- Closes the belt drive on the right of a robot's elbow against coolant and chips.
- Datum: elbow axis at the arm's middle plane; x forward, z up along the arm, y outward.
- Arm: flat rim at y = 77.2, with a gasket 1 mm thick that works at 0.8. Eight M4 threads in it at (x, z): (−2, 44), (44, 4), (32, −66), (26, −133), (−16, −162), (−56, −130), (−54, −62), (−44, 5).
- Inside: two Ø35 pulleys, at (0, 0) and (−15, −119), reaching y = 77 and joined by a belt.
- Outside: stay within y = 104, the shoulder's half-width, so that the elbow is never the widest point.
- Load: knocks from workpieces and doors; removed for belt service.
- 400 a year.

The cover must press a gasket evenly round a long curved rim and survive knocks. I cast it in sand in A356 with a 4 mm wall, then mill the rim flat from 1.5 mm of stock. At 400 a year a simple pattern is enough, because the shape is an open shell that draws straight out.

It rises 13 mm from the rim, to y = 91. The inside of the crown is at 87, 10 mm clear of the pulleys. The edge rolls over in a broad curve, which gives draft and leaves no corner to catch except at the screws. The outline is about 220 mm tall and follows the two pulleys and their screws.

Eight bosses, 12 mm across near the rim, carry the M4 screws. Their heads sit in 8 mm counterbores only 4 mm above the rim, so M4 × 12 screws reach 7 mm into the arm. The counterbores break out through the rolled edge, so on their outer sides the heads stand 0.6 to 3 mm out of it, most at (26, −133). They stay 5 mm below the crown, but a knock on the edge can catch them.

CAD program (FreeCAD, mm):

```python
"""Right elbow cover.

The origin is on the shoulder axis, 345 below the elbow axis, and the cover faces -Y:
the brief's (x, y, z) is (x, -y, z + 345) here.
"""

import math

import FreeCAD as App
import Part
from FreeCAD import Vector

ARM_L = 345  # shoulder axis to elbow axis
STOCK = 1.5  # on machined faces
CLEARANCE = {2.5: 2.9, 3: 3.4, 4: 4.5, 5: 5.5, 6: 6.6, 8: 9}
COUNTERBORE = {2.5: 5, 3: 6, 4: 8, 5: 9.5, 6: 11}
OUTWARD = Vector(0, -1, 0)


class POD:
    top_r = 52
    low = (-15, 224)
    low_r = 49
    face = 91
    edge = 16


class ELBOW_COVER:
    seam = 78
    wall = 4
    stock = STOCK
    seat = 4
    thread = 4
    boss = 12
    screws = [(-2, 389), (44, 349), (32, 279), (26, 212), (-16, 183), (-56, 215), (-54, 283), (-44, 350)]


def sin(angle):
    return math.sin(math.radians(angle))


def cos(angle):
    return math.cos(math.radians(angle))


def tan(angle):
    return math.tan(math.radians(angle))


def cover_seats(cover, above=0):
    return [Vector(x, -(cover.seam + above), z) for x, z in cover.screws]


def cover_holes(cover):
    cutters = []
    for seat in cover_seats(cover, cover.seat):
        cutters.append(Part.makeCylinder(COUNTERBORE[cover.thread] / 2, 24, seat, OUTWARD))
        cutters.append(Part.makeCylinder(CLEARANCE[cover.thread] / 2, cover.seat + STOCK, seat, -OUTWARD))
    return cutters


def cover_bosses(cover, height=30):
    return [
        Part.makeCone(cover.boss / 2, cover.boss / 2 + height * tan(2), height, seat, OUTWARD)
        for seat in cover_seats(cover, -4)
    ]


def pod_outline(y, inset):
    """The outline of an elbow cheek."""
    top, low = Vector(0, y, ARM_L), Vector(POD.low[0], y, POD.low[1])
    upper, lower = POD.top_r - inset, POD.low_r - inset

    def on(centre, radius, angle):
        return centre + Vector(cos(angle), 0, sin(angle)) * radius

    def side(start, leaving, end, arriving):
        reach = (end - start).Length / 3
        curve = Part.BezierCurve()
        curve.setPoles([start, on(start, reach, leaving + 90), on(end, reach, arriving - 90), end])
        return curve.toShape()

    bottom = Part.BSplineCurve()
    bottom.interpolate(
        Points=[on(low, lower, a) for a in range(180, 361, 15)],
        Parameters=[float(i) for i in range(13)],
    )
    return Part.Wire([
        Part.Arc(on(top, upper, -12), on(top, upper, 80), on(top, upper, 172)).toShape(),
        side(on(top, upper, 172), 172, on(low, lower, 180), 180),
        bottom.toShape(),
        side(on(low, lower, 0), 0, on(top, upper, -12), -12),
    ])


def pod_crown(wall, start):
    """The rounded shape of an elbow cover, less its wall."""
    rise, edge, last = POD.face - wall - start, POD.edge - wall, 80
    outlines = [
        pod_outline(-(start + rise * sin(a) / sin(last)), wall + 1 + edge * (1 - cos(a)) + 0.4 * sin(a))
        for a in range(0, last + 1, 16)
    ]
    return Part.makeLoft(outlines, True, False, False, 8)


def make_right_elbow_cover():
    cover = ELBOW_COVER
    body = pod_crown(0, cover.seam - cover.stock)
    room = pod_crown(cover.wall, cover.seam - cover.stock - 0.5)
    for boss in cover_bosses(cover, 16):
        room = room.cut(boss)
    part = body.cut(room)

    # Keep what lies outside the seam
    part = part.common(Part.makeBox(200, 40, 300, Vector(-100, -cover.seam - 40, 130)))

    for hole in cover_holes(cover):
        part = part.cut(hole)
    return part


result = make_right_elbow_cover()
Part.show(result)
```
